Right-angle drives in a robot's wrist each need a pinion with its shaft. All positions are from the point where the two gear axes cross.

- Mating gear: 16 teeth, module 2.5, 20° pressure angle, ratio 1:1, in oil. Backlash of the pair 0.1 mm.
- A lip seal for a 22 mm shaft, at 28 to 36 mm.
- Two ball bearings 17 × 35 × 10, at 36 to 46 and 72 to 82 mm, with a spacer between their inner rings that passes the pulley's clamping force on to the shaft's shoulder at 36 mm.
- A pulley with a 14 mm bore starts at 82 mm, or a reducer input with the same bore at 83 mm. Its keyway is 5 mm wide and 2.3 mm deep. The pulley must be drawn tight against the rear bearing by a washer that bears on it at 105.5 mm.
- The unit is withdrawn through a 45 mm bore.
- Up to 18 N m and 3,000 rpm.
- 4,800 a year.

Teeth and shaft are one piece, since a separate gear would need its own key under a root that is already small. Module 2.5 with 16 teeth gives 43.5 mm over the tips, which passes the 45 mm bore.

The face is 9 mm, about a third of the 28.3 mm cone distance. At its middle 18 N m gives about 1,070 N, and some 170 MPa at the tooth's root. 16MnCr5, case-hardened, gives hard flanks over a tough core. The blank is turned, teeth and keyway are milled, and the seats are ground after hardening. Each tooth gap is 0.05 mm wide of nominal, half the pair's backlash.

The 17 mm seat ends at 81.5 mm and the shaft at 105 mm, each 0.5 mm short, so the washer clamps the pulley on the bearing and not on the shaft. An M5 thread in the end takes its screw.

The part in CadQuery (millimetres):

```python
"""Bevel pinion."""

import math
import cadquery as cq

LEAD_IN = 0.5
TIGHT = 0.02
PITCH = {5: 0.8}
KEY_W = 5
KEY_L = 16
KEY_SUNK = 3
PINION_SEAL = (22, 35, 7)
BEVEL_M, BEVEL_Z, BEVEL_FACE, BEVEL_PLAY = 2.5, 16, 9, 0.05  # mitre gears in oil: 0.05 in each gear's gaps gives a pair 0.1 of backlash, 17 arc minutes at the pinion
PINION_BEARINGS = (36, 72)
PINION_SHOULDER = 82
PINION_END = 105
BEARINGS = {"6003": (17, 35, 10)}

CONE = BEVEL_M * BEVEL_Z / math.sqrt(2)  # from the apex to the pitch circle
BEVEL_TIP = (BEVEL_M * (BEVEL_Z + math.sqrt(2)), BEVEL_M * (BEVEL_Z - math.sqrt(2)) / 2)
BEVEL_BLANK = [tuple(round(v * k, 1) for v in BEVEL_TIP) for k in (1 - BEVEL_FACE / CONE, 1)]
BEVEL_ROOT, BEVEL_BACK = 1.2 * BEVEL_M, 27


def bevel_flank():
    """Root, pitch and tip points of a flank on the back cone: (half the gap, height above the pitch cone)."""
    base, points = CONE * math.cos(math.radians(20)), []
    involute = lambda r: math.sqrt(max(r / base, 1) ** 2 - 1) - math.acos(min(base / r, 1))
    for r in (CONE - BEVEL_ROOT, CONE, CONE + BEVEL_ROOT):
        half = (math.pi * BEVEL_M / 2 + BEVEL_PLAY) / (2 * CONE) + involute(r) - involute(CONE)
        points.append((max(r * math.sin(half), 0.64 * BEVEL_M), r * math.cos(half) - CONE))
    return points


def bevel_gap():
    """The cutter of one tooth gap, on the +x side."""
    flank, along = bevel_flank(), cq.Vector(1, 0, 1).normalized()
    sections = []
    for k in (0.5, 1.3):
        right = [(k * w, -k * h) for w, h in flank]
        left = [(-k * w, -k * h) for w, h in flank]
        gap = (
            cq.Workplane(cq.Plane(along * (CONE * k), (0, -1, 0), along * -1))
            .moveTo(*right[0])
            .threePointArc(right[1], right[2])
            .lineTo(*left[2])
            .threePointArc(left[1], left[0])
            .close()
        )
        sections.append(gap.val())
    return cq.Solid.makeLoft(sections, True)


SHAFT_D = 14
SEAT_D = BEARINGS["6003"][0] + TIGHT / 2
END_D = SHAFT_D - TIGHT
PINION = BEVEL_BLANK + [  # (diameter, height)
    (BEVEL_BLANK[1][0], BEVEL_BACK - LEAD_IN),
    (BEVEL_BLANK[1][0] - 2 * LEAD_IN, BEVEL_BACK),
    (PINION_SEAL[0], BEVEL_BACK),
    (PINION_SEAL[0], PINION_BEARINGS[0] - LEAD_IN),
    (PINION_SEAL[0] - 2 * LEAD_IN, PINION_BEARINGS[0]),
    (SEAT_D, PINION_BEARINGS[0]),
    (SEAT_D, PINION_SHOULDER - 0.5 - LEAD_IN),
    (SEAT_D - 2 * LEAD_IN, PINION_SHOULDER - 0.5),
    (END_D, PINION_SHOULDER - 0.5),
    (END_D, PINION_END - LEAD_IN),
    (END_D - 2 * LEAD_IN, PINION_END),
    (0, PINION_END),
    (0, BEVEL_BLANK[0][1]),
]
PINION_KEY, PINION_GAP = PINION_SHOULDER + 12, 180 / BEVEL_Z
END_SCREW = 12
THREAD_D, THREAD_DEPTH = 5, END_SCREW + 1

pinion = (
    cq.Workplane("XZ")
    .polyline([(d / 2, z) for d, z in PINION])
    .close()
    .revolve(360, (0, 0, 0), (0, 1, 0))
)

# tooth gaps
cutter = bevel_gap()
for i in range(BEVEL_Z):
    angle = PINION_GAP + i * 360 / BEVEL_Z
    pinion = pinion.cut(cq.Workplane(obj=cutter.rotate((0, 0, 0), (0, 0, 1), angle)))

# keyway
pinion = pinion.cut(
    cq.Workplane(cq.Plane((SHAFT_D / 2 - KEY_SUNK, 0, PINION_KEY), (0, 0, 1), (1, 0, 0)))
    .slot2D(KEY_L, KEY_W)
    .extrude(KEY_SUNK)
)

# end screw: the thread is drawn at its major diameter, with the tap drill's hole below
pinion = (
    pinion.faces(">Z")
    .workplane(origin=(0, 0, PINION_END))
    .cboreHole(THREAD_D - PITCH[THREAD_D], THREAD_D, THREAD_DEPTH, THREAD_DEPTH + 2 * PITCH[THREAD_D])
)

result = pinion
```
